Weld spatter must be kept off the uprights of a travelling bridge. Each upright is a plate 35 mm thick on a foot that reaches 120 mm to each side of its middle; above the foot it tapers from 200 mm wide to 130 at a height of 300. This part is the flat side of a sleeve that slides down over it, one on each face. It lies on the upright, which has two M5 threads 45 mm to each side of the middle and 150 above the foot. Strips of 2 mm sheet, rolled no tighter than 16 mm inside, are welded along its side edges to close the sleeve. The sleeve should overlap the foot's ends by 20 mm and carries no load. The yearly need is 48.

Stainless 304, 2 mm thick, needs no paint that spatter could burn, and it welds to strips of the same sheet. The piece stays flat, so one laser cut makes it.

The outline follows what it hides. At the bottom it reaches 143 to each side, 23 past the foot, and starts 1 mm above it so that it does not rub. At 50 up it steps in to 105, where the upright is 94 wide to each side. At 299, 1 short of the upright's top, it closes in to 68. The upright measures 65.1 there, so the mouth is nearly shut yet still slides down. A top edge at 245 would leave the top 55 mm of the upright bare to spatter. The strips must reach as high: their designer is asked to carry each one up to 299 above the foot and in to 68, which makes it 60 longer than a top edge at 245 would.

The radii come from the strips. Outer corners are 18, the 16 inside the bend plus the sheet, and the inner corner is 16, so strip and edge run flush for welding and grinding. Two 5.5 holes meet the threads.

The part in build123d (millimetres):

```python
"""Leg cheek."""

from functools import cache
from typing import NamedTuple
from build123d import *

SIDES = (1, -1)
HERE = Location()
STANDING = (Align.CENTER, Align.CENTER, Align.MIN)
HANGING = (Align.CENTER, Align.CENTER, Align.MAX)
CUT = Mode.SUBTRACT
CLEARANCE = {3: 3.4, 4: 4.5, 5: 5.5, 6: 6.6, 8: 9}
COUNTERBORE = {3: 6.5, 4: 7.8, 5: 9.5, 6: 11, 8: 15}
BUTTON = "ISO7380"
SUNK = "ISO10642"
SUNK_HEAD = 2.24  # times the thread


class Screws(NamedTuple):
    """Like screws: the way their heads face, where the heads bear, and the length that they pass before their thread takes hold."""
    kind: str
    size: int
    length: int
    way: tuple
    seats: list
    grip: float


def both(size):
    return [side * size for side in SIDES]


def grid(xs, ys, zs):
    listed = [v if isinstance(v, (list, tuple)) else [v] for v in (xs, ys, zs)]
    return [(x, y, z) for x in listed[0] for y in listed[1] for z in listed[2]]


def facing(point, way, x_dir=None):
    return Location(Plane(point, x_dir=x_dir, z_dir=way))


SHEET = 2
FOOT_T = 20
UPRIGHT_T = 35
LEG_COVER = [(143, FOOT_T + 1), (143, 70), (105, 70), (105, 319), (68, 319)]  # one side of its stepped outline: out from the middle of the upright, and up from the underside of the foot
LEG_COVER_BEND = 16
LEG_COVER_SCREWS = [Screws(BUTTON, 5, 12, (side, 0, 0), grid(side * (UPRIGHT_T / 2 + SHEET), both(45), 170), SHEET) for side in SIDES]


def spots(screws, frames=(HERE,), own=HERE):
    """Where the screws sit in each of the frames, seen from a piece that stands at own."""
    return [own.inverse() * frame * facing(seat, screws.way) for frame in frames for seat in screws.seats]


def passed(screws, frames=(HERE,), own=HERE, sunk=0):
    """Clearance holes for the screws; sunk is the depth of a counterbore."""
    clear, head = CLEARANCE[screws.size] / 2, SUNK_HEAD * screws.size / 2
    with Locations(*spots(screws, frames, own)):
        Cylinder(clear, screws.grip, align=HANGING, mode=CUT)
        if sunk:
            Cylinder(COUNTERBORE[screws.size] / 2, sunk, align=STANDING, mode=CUT)
        if screws.kind == SUNK:
            Cone(clear, head, head - clear, align=HANGING, mode=CUT)


@cache
def make_leg_cheek():
    """Two cheeks and two bands are welded to a sleeve, which slides down over the upright.
    Z = 0 is the underside of the foot, 20 below its top; X = 0 is the middle of the upright's thickness."""
    with BuildPart() as cheek:
        with BuildSketch(Plane.YZ.offset(UPRIGHT_T / 2)) as outline:
            Polygon(*LEG_COVER, *[(-y, z) for y, z in reversed(LEG_COVER)], align=None)
            for k, radius in ((1, LEG_COVER_BEND + SHEET), (2, LEG_COVER_BEND), (3, LEG_COVER_BEND + SHEET)):
                y, z = LEG_COVER[k]
                fillet([outline.vertices().sort_by_distance((at, z))[0] for at in both(y)], radius)
        extrude(outline.sketch, SHEET)
        passed(LEG_COVER_SCREWS[0])
    return cheek.part


result = make_leg_cheek()
```
